The floor of a lifting work platform in a greenhouse: 60 a year, often wet and walked on in boots.

y is from the platform's front end, x from its centreline.
- It lies on a steel frame of 440 × 1900 mm, and may not reach beyond it, as brackets and kick plates stand right at its edges.
- The frame has 40 mm wide beams along both sides, and 40 mm cross ribs at y = 25, 430, 800, 1140 and 1875. Each rib takes 4.8 mm tapping screws at x = ±130.
- A foot switch is held by M4 screws at (175.5, 1116) and (124.5, 1014).
- A cable comes up through a 30 mm grommet at (150, 910).
- The load is 200 kg in all, with up to 100 kg on one foot.
- Every kilogram here is lifted the full height.

Boots on a wet floor call for a raised pattern, and the lift calls for low mass. Aluminium 5052 tread plate gives both, and it needs no paint that would wear off. At 4 mm thick the deck weighs about 9 kg.

The longest gap between ribs is 695 mm, but the side beams are only 360 mm apart, so the plate spans crosswise. One foot with 100 kg gives 981 × 360 / 4 = 88 N m. Over a strip as wide as the span that is about 92 MPa, roughly half of yield. The same strip sinks about 7 mm, which a worker will feel in the long bay. I accept that to save weight.

The sheet is 438 × 1898 mm, 1 mm clear all round. Ten 5.3 mm holes take the tapping screws, the foot switch has two holes tapped M4, and the cable hole is 30 mm. All are laser-cut with the outline, and nothing is folded.

CAD program (build123d, mm):

```python
"""Deck. y = 0 lies 100 mm behind the platform's front end, so each y here is 100 less than in the brief."""

from build123d import *

GROMMET_HOLE = 30
HALF_FRAME = 220
DECK_LENGTH, DECK_FROM, DECK_T, DECK_HALF = 1900, -100, 4, HALF_FRAME - 1
DECK_MIDDLE = DECK_FROM + DECK_LENGTH / 2
POST_BRACKET = (50, 15)
POST_YS = (DECK_FROM + POST_BRACKET[0] / 2, DECK_MIDDLE, DECK_FROM + DECK_LENGTH - POST_BRACKET[0] / 2)
RIB_YS = (POST_YS[0], 330, 700, 1040, POST_YS[2])
DECK_SCREW_X = 130
DECK_CABLE = (150, DECK_MIDDLE - 40)
PEDAL_HOLES = (51, 102)
PEDAL_AT = (150, 965)
PEDAL_SPOTS = [(i * PEDAL_HOLES[0] / 2, i * PEDAL_HOLES[1] / 2) for i in (-1, 1)]
DECK_SPOTS = [(i * DECK_SCREW_X, y) for y in RIB_YS for i in (-1, 1)]

with BuildPart() as deck:
    with BuildSketch():
        with Locations((0, DECK_MIDDLE)):
            Rectangle(2 * DECK_HALF, DECK_LENGTH - 2)
        with Locations(*DECK_SPOTS):
            Circle(5.3 / 2, mode=Mode.SUBTRACT)
        with Locations(*[(PEDAL_AT[0] + x, PEDAL_AT[1] + y) for x, y in PEDAL_SPOTS]):
            Circle(4 / 2, mode=Mode.SUBTRACT)
        with Locations(DECK_CABLE):
            Circle(GROMMET_HOLE / 2, mode=Mode.SUBTRACT)
    extrude(amount=DECK_T)

result = deck.part
```
